- Moves leather from below, through a slot in a sewing machine's needle plate.
- Datum: the wheel's axis and the flat seat on the post that carries it.
- The plate's face lies 12.5 mm above the axis; the rim should stand 0.5 mm over it. The slot is 2.9 mm wide, from 3.5 to 6.4 mm off the seat.
- It turns on a fixed stud 4 mm thick and 5 mm long, under a head of 6.6 x 1.2 mm.
- A bevel gear with an 8 mm bore drives it. The gear's back lies 3.7 mm off the seat, and it must be fast on the wheel.
- The needle passes 7.4 mm off the seat.
- Load: 40 N down and 30 N along the seam, in steps.
- Leather dust, little oil. 2,000 a year.

Leather wears the rim and the stud wears the bore, so the wheel is case-hardened steel, turned from bar. Bore and hub are ground after hardening.

The rim is 26 mm across, which puts it 0.5 mm over the plate, and 2.5 mm wide, which leaves 0.2 mm each side in the slot. Sixty round gaps of 1.1 mm are milled into it. At a pitch of 1.36 mm they leave crests about 0.26 mm wide to bite.

Behind the rim stands a hub of 8.02 mm, pressed into the gear's bore, so that gear and wheel turn as one. The stud's head lies in a recess 8.2 mm wide, flush with the wheel's face and clear of the needle. The bearing length is 4.5 mm. To push the leather with 30 N at 13 mm, the gear's teeth, which mesh about 7.5 mm below the axis, must press with 52 N, and both forces load the stud the same way. With the 40 N down that makes 91 N, or 5.1 MPa on 4 x 4.5 mm. The middle of the rim lies 2.6 mm outside the middle of the bearing, so the leather's 50 N add up to 9.6 MPa at the bore's edge. Some 15 MPa at the worst spot is still bearable for hardened steel that turns this slowly, as long as the stud gets its little oil.

CAD program (FreeCAD, mm):

```python
"""Feed wheel. z = 0 is its seat on the post."""

import math

import FreeCAD as App
import Part
from FreeCAD import Vector

TIGHT = 0.02  # goes onto a shaft that is pressed in
END_PLAY = 0.1
HARD_ROOT = 0.5  # the radius in the inside corners of hardened pieces, and the chamfer of a bore that goes up to one
PIN_LEAD = 0.3
RING_BACK = 5.9
POST_SHAFT_X = 96.4
WHEEL_D = 26
WHEEL_SEAT_X = 98.6
WHEEL_FACES = [POST_SHAFT_X + RING_BACK - WHEEL_SEAT_X + thick for thick in (0, 2.5)]  # from its seat
WHEEL_TEETH = 60
WHEEL_GAP = 1.1
WHEEL_SINK = 4.9
HEAD_RECESS = 8.2
Z = Vector(0, 0, 1)
FLIP = App.Rotation(Vector(1, 0, 0), 180)


def outline(points):
    """A face in the XZ plane; a third number in a point is the radius of that corner."""
    corners = [Vector(p[0], 0, p[1]) for p in points]
    edges, ends = [], []
    for i, corner in enumerate(corners):
        radius = points[i][2] if len(points[i]) > 2 else 0
        if not radius:
            ends.append((corner, corner))
            continue
        before = (corners[i - 1] - corner).normalize()
        after = (corners[(i + 1) % len(corners)] - corner).normalize()
        half = before.getAngle(after) / 2
        start = corner + before * (radius / math.tan(half))
        end = corner + after * (radius / math.tan(half))
        middle = corner + (before + after).normalize() * (radius / math.sin(half) - radius)
        ends.append((start, end))
        edges.append((i, Part.Arc(start, middle, end).toShape()))
    arcs = dict(edges)
    edges = []
    for i, (start, end) in enumerate(ends):
        if i in arcs:
            edges.append(arcs[i])
        edges.append(Part.LineSegment(end, ends[(i + 1) % len(ends)][0]).toShape())
    return Part.Face(Part.Wire(edges))


def turned(profile):
    """Revolves an outline of (radius, z) about z."""
    return outline(profile).revolve(Vector(0, 0, 0), Z, 360)


def journal(d, length, lead=PIN_LEAD):
    """A pin that stands on a face at z = 0, with a round root and a lead-in."""
    r, foot = d / 2, d / 2 + HARD_ROOT + 0.1
    return turned([(0, -1), (foot, -1), (foot, 0), (r, 0, HARD_ROOT), (r, length - lead), (r - lead, length), (0, length)])


back, face = WHEEL_FACES
wheel = Part.makeCylinder(WHEEL_D / 2, face - back, Vector(0, 0, back))
gap = Part.makeCylinder(WHEEL_GAP / 2, face - back + 2, Vector(WHEEL_D / 2, 0, back - 1))
wheel = wheel.cut([gap.rotated(Vector(0, 0, 0), Z, i * 360 / WHEEL_TEETH) for i in range(WHEEL_TEETH)])

pin = journal(8 + TIGHT, back - END_PLAY)
wheel = wheel.fuse(pin.transformed(App.Placement(Vector(0, 0, back), FLIP).toMatrix())).removeSplitter()

bore = turned([(0, 0), (2, 0), (2, WHEEL_SINK - PIN_LEAD), (2 + PIN_LEAD, WHEEL_SINK), (HEAD_RECESS / 2, WHEEL_SINK, HARD_ROOT), (HEAD_RECESS / 2, face), (0, face)])
wheel = wheel.cut(bore).removeSplitter()

result = wheel
Part.show(result)
```
